A push-pull rod links a crank high in a robot's calf to the foot.

- Distance between the ball centres: 292 mm, to be set on assembly.
- At each end sits a bought rod end with a female M6 thread. The thread begins 30 mm from the ball's centre and is 15 deep; a 3 mm jam nut locks it.
- The crank is 26 mm long and its drive gives 78.7 N m at peak. In a running step the crank is near level, and the rod carries about 3.1 kN either way. The crank stops at 70 degrees from level. At the lower stop the rod leans 3.4 degrees toward the crank's line, which leaves a lever of 7.4 mm, and full torque would make that 10.6 kN.
- On its way down the rod passes another drive. Its front is 12 mm behind the rod's axis with the foot level, and little more than 5 with the toes right up.
- Open to road dust and splashes of dirt.
- 100 a year.

Compression decides the diameter. With 292 mm between the balls, a rod 10 mm thick buckles at π² × 210,000 × 491 / 292² = 11.9 kN, and at about 11 kN with the 4 mm of bare M8 thread at each end. That is hardly more than the 10.6 kN at the crank's lower stop, and no rod is quite straight, so at full torque it could buckle there. The driver's programmer is therefore asked to limit the torque to 60 N m from 65 degrees below level down to the stop, which keeps the rod under 8.2 kN. At 8 mm it would buckle at 4.9 kN, and the rod would fail even so. Ten millimetres also leave 7 mm to the drive behind with the foot level, and just clear it with the toes right up.

The rod is 240 mm long, so each end lies 26 mm from its ball and 10 mm of M8 is engaged. The threads are 18 long. That leaves room for a 4 mm jam nut and some 4 mm for adjustment.

The thread is the weakest section: 10,600 / 36.6 = 290 MPa at full torque. Mild steel would yield, so it is 42CrMo4, turned from hardened and tempered bar. Running decides the size of the thread, for it loads it again and again. M6 would bear 3,100 / 20.1 = 154 MPa either way, but endures only some 60, or about 110 if it is rolled after hardening, and would crack in time. So both threads are M8, rolled after hardening: 3,100 / 36.6 = 85 MPa, where such a thread endures about 100.

The rod therefore doesn't fit the M6 rod ends of the brief, and the lead engineer is asked to put M8 ones in their place. The thread of an M8 rod end begins 36 mm from the ball's centre, so for 10 mm of engagement the rod is 292 - 2 × 26 = 240 mm long. The eye is 24 mm across, and may be 7 thick at most to pass the ankle with the toes right up. Three things are asked of the neighbours' designers:

- The forks of crank and foot need a floor 13.5 mm from the ball's centre instead of 10.5.
- Their width and screws must suit the new ball.
- With the crank level the shin cover leaves only 11 mm beside the ball's centre, so it must stand 3 mm further out there.

A short cone leads from each thread to the body instead of a sharp step. The surface is blackened.

CAD program (CadQuery, mm):

```python
"""Upper ankle rod."""

import math
import cadquery as cq

SHANK = 380
Z = cq.Vector(0, 0, 1)
ANKLE_DRIVES = {"upper": (-90, 1), "lower": (-186, -1)}  # z, and the side to which the crank points
ANKLE_CRANK, CRANK_RISE, ROD_Y = 26, 12, -48
ROD_BALL = (26, -30, 4)  # on the foot
ROD_BODY, ROD_THREAD, ROD_INSET = {"upper": 10, "lower": 8}, 18, 26
ROD_M = 8  # both threads are M8, rolled after hardening


def crank_ball(which, angle):
    """Centre of the upper ball in the left shank, with the crank so many degrees above level."""
    z, way = ANKLE_DRIVES[which]
    return cq.Vector(way * ANKLE_CRANK * math.cos(math.radians(angle)), ROD_Y, z + ANKLE_CRANK * math.sin(math.radians(angle)))


def foot_ball(which):
    return cq.Vector(ANKLE_DRIVES[which][1] * ROD_BALL[0], *ROD_BALL[1:])


def rod_centres(which):
    return (crank_ball(which, CRANK_RISE) - foot_ball(which) + Z * SHANK).Length


which = "upper"

length, d = round(rod_centres(which)) - 2 * ROD_INSET, ROD_BODY[which]
result = (
    cq.Workplane("XZ")
    .polyline([(0, 0), (ROD_M / 2, 0), (ROD_M / 2, ROD_THREAD), (d / 2, ROD_THREAD + 1), (d / 2, length - ROD_THREAD - 1),
               (ROD_M / 2, length - ROD_THREAD), (ROD_M / 2, length), (0, length)])
    .close()
    .revolve(360, (0, 0, 0), (0, 1, 0))
    .faces("<Z or >Z")
    .edges()
    .chamfer(0.8)
)
```
